Output shaft of a 90° air actuator, 2,000 a year. Heights from the housing's underside.

- Two ball bearings, 5 mm bore, 3 wide, from 0.5 and 9.6 up; the upper pressed on, the lower slipping off by hand.
- A rack at 6.5 mm up, module 0.5, 20°, with five gaps. Its tips lie 3.4 mm from the shaft's axis, and it moves 5.9 mm for 90°. The pocket round the gear is 9.4 mm across.
- The rack's flat must stop the shaft 52° either side of mid-swing.
- A stop lever from 15.5 to 21.5 mm up, clamped on a flat with 1.8 kN, a gripper hub above. Both fit a 5 mm shaft, 4.5 across the flat, ending at 28 mm. At 45° clockwise of mid-swing, the flat faces the rack.

Loads: 25 N sideways and 20 N axially at the tip, with a 70 N blow 16.75 mm up.

Gear and shaft are one piece of 420 stainless, hardened, because the teeth, the flat and the journals all wear or carry high pressure.

A stroke of 5.9 mm for 90° means a pitch radius of 3.75 mm: 15 teeth of module 0.5. With a shift of 0.3 the tips are 8.8 mm across and clear the pocket by 0.3 mm. Hobbing cuts teeth all round, though only five work. The next tooth on each side is milled to a flat 3.4 mm from the axis, which meets the rack's flat at 52°. The middle tooth stands 45° clockwise from the output flat.

The lower journal is 4.993 mm and slides; the upper is 5.008 mm and is pressed. Both have 4.7 mm run-outs for the grinding wheel. The upper one sees at most (25 × 16.9 + 70 × 5.65) / 10.2 = 80 MPa, which is low for this steel. Centres at both ends carry the shaft for grinding.

The model, in CadQuery:

```python
"""Pinion shaft."""

from math import acos, cos, pi, radians, tan
import cadquery as cq

DRILL_POINT = 140
LEAD_IN = 0.3
BODY_H = 13.5
BORE_Z = 6.5
RECESS_DEPTH = 2
RECESS_Z = BODY_H - RECESS_DEPTH
LIP_H = 0.5
BEARING_ID = 5
LOWER_W = 3
UPPER_W = 3
UPPER_SINK = 1.9  # so deep the upper bearing sits in the body, with its ball track; the rest of it pilots the retainer
MODULE = 0.5
WHEEL_TEETH = 15
PRESSURE_ANGLE = 20
SHIFT = 0.3
PINION_BACKLASH = 0.04
PITCH_R = MODULE * WHEEL_TEETH / 2
TIP_R = PITCH_R + MODULE * (SHIFT + 1)
ROOT_R = PITCH_R + MODULE * (SHIFT - 1.25)
BASE_R = PITCH_R * cos(radians(PRESSURE_ANGLE))
STOP_ANGLE = 52  # without the stop kit, the flats meet the piston this far from mid-stroke: 104 degrees in all
STOP_FLAT_START = 0.5  # each flat begins in the gap behind the last working tooth
STOP_FLAT = PITCH_R + MODULE * (SHIFT - 1)  # from the shaft's axis to its stop flats, and to the rack's tips
PINION_W = 5
SWING = 90
SECTOR_ANGLE = 90 - SWING / 2  # where the middle tooth points when the lever is on the left stop
SHAFT_D, SHAFT_TOP, FLAT_ACROSS, FLAT_L = 5, 28, 4.5, 12.5  # output end: 5 g6 with one flat
OUTPUT_D = SHAFT_D - 0.01
LOWER_JOURNAL_D, UPPER_JOURNAL_D = BEARING_ID - 0.007, BEARING_ID + 0.008  # g5 slides, m5 is pressed
SHAFT_FOOT, SHOULDER_D = 0.5, 5.8
LOWER_SHOULDER, UPPER_SHOULDER = LIP_H + LOWER_W, RECESS_Z - UPPER_SINK
JOURNAL_TOP = UPPER_SHOULDER + UPPER_W
RELIEF_D, RELIEF_W = 4.7, 0.5  # run-out for the grinding wheel
FLAT_Y, FLAT_Z = FLAT_ACROSS - SHAFT_D / 2, SHAFT_TOP - FLAT_L
CENTRE_D, CENTRE_MOUTH_D, CENTRE_DEPTH, CENTRE_ANGLE = 1.6, 2.3, 2, 60
SIDES = (-1, 1)


def point_length(d, angle=DRILL_POINT):
    return d / 2 / tan(radians(angle / 2))


def turned(outline):
    """Revolves a half section of (radius, z) points about z."""
    return cq.Workplane("XZ").polyline(outline).close().revolve(360, (0, 0, 0), (0, 1, 0))


def tooth_flank(count=7):
    """The involute flank of a tooth that points along x, from the base circle to the tip."""
    involute = lambda a: tan(a) - a
    thickness = MODULE * (pi / 2 + 2 * SHIFT * tan(radians(PRESSURE_ANGLE))) - PINION_BACKLASH
    at_base = thickness / 2 / PITCH_R + involute(radians(PRESSURE_ANGLE))
    radii = [BASE_R + (TIP_R - BASE_R) * k / (count - 1) for k in range(count)]
    return [(r * cos(a), r * sin_a) for r in radii for a in [at_base - involute(acos(min(1, BASE_R / r)))]
            for sin_a in [cos(pi / 2 - a)]]


def pinion():
    """The five teeth about +x work; the next one on each side is cut down to a stop flat."""
    flank = tooth_flank()
    lower_flank = [(x, -y) for x, y in reversed(flank)]
    tooth = (
        cq.Workplane("XY")
        .spline(flank)
        .threePointArc((TIP_R, 0), lower_flank[0])
        .spline(lower_flank[1:], includeCurrent=True)
        .lineTo(ROOT_R / 2, -flank[0][1])
        .lineTo(ROOT_R / 2, flank[0][1])
        .close()
        .extrude(PINION_W / 2)
    )
    half = cq.Workplane("XY").circle(ROOT_R).extrude(PINION_W / 2)
    for k in range(WHEEL_TEETH):
        half = half.union(tooth.rotate((0, 0, 0), (0, 0, 1), k * 360 / WHEEL_TEETH))
    for s in SIDES:
        half = half.cut(
            cq.Workplane("XY")
            .box(TIP_R, TIP_R, 2 * PINION_W, centered=(False, True, True))
            .translate((STOP_FLAT, s * (STOP_FLAT_START + TIP_R / 2), 0))
            .rotate((0, 0, 0), (0, 0, 1), s * STOP_ANGLE)
        )
    return half.mirror("XY", union=True)


def centre_hole():
    """A centre hole with its drill point and conical mouth, down from the origin."""
    mouth_depth = (CENTRE_MOUTH_D - CENTRE_D) / 2 / tan(radians(CENTRE_ANGLE / 2))
    return turned([(0, 0), (CENTRE_MOUTH_D / 2, 0), (CENTRE_D / 2, -mouth_depth),
                   (CENTRE_D / 2, -CENTRE_DEPTH), (0, -CENTRE_DEPTH - point_length(CENTRE_D))])


lower, upper, output, relief, shoulder = LOWER_JOURNAL_D / 2, UPPER_JOURNAL_D / 2, OUTPUT_D / 2, RELIEF_D / 2, SHOULDER_D / 2
shaft = turned([(0, SHAFT_FOOT), (lower - LEAD_IN, SHAFT_FOOT), (lower, SHAFT_FOOT + LEAD_IN),
                (lower, LOWER_SHOULDER - RELIEF_W), (relief, LOWER_SHOULDER - RELIEF_W), (relief, LOWER_SHOULDER), (shoulder, LOWER_SHOULDER),
                (shoulder, UPPER_SHOULDER), (relief, UPPER_SHOULDER), (relief, UPPER_SHOULDER + RELIEF_W), (upper, UPPER_SHOULDER + RELIEF_W),
                (upper, JOURNAL_TOP), (output, JOURNAL_TOP), (output, SHAFT_TOP - LEAD_IN), (output - LEAD_IN, SHAFT_TOP), (0, SHAFT_TOP)])
shaft = shaft.union(pinion().rotate((0, 0, 0), (0, 0, 1), SECTOR_ANGLE).translate((0, 0, BORE_Z)))
shaft = shaft.cut(
    cq.Workplane("XY", origin=(0, FLAT_Y, FLAT_Z)).box(SHAFT_D, SHAFT_D, FLAT_L, centered=(True, False, False))
)
shaft = shaft.cut(centre_hole().translate((0, 0, SHAFT_TOP)))
shaft = shaft.cut(centre_hole().mirror("XY").translate((0, 0, SHAFT_FOOT)))

result = shaft
```
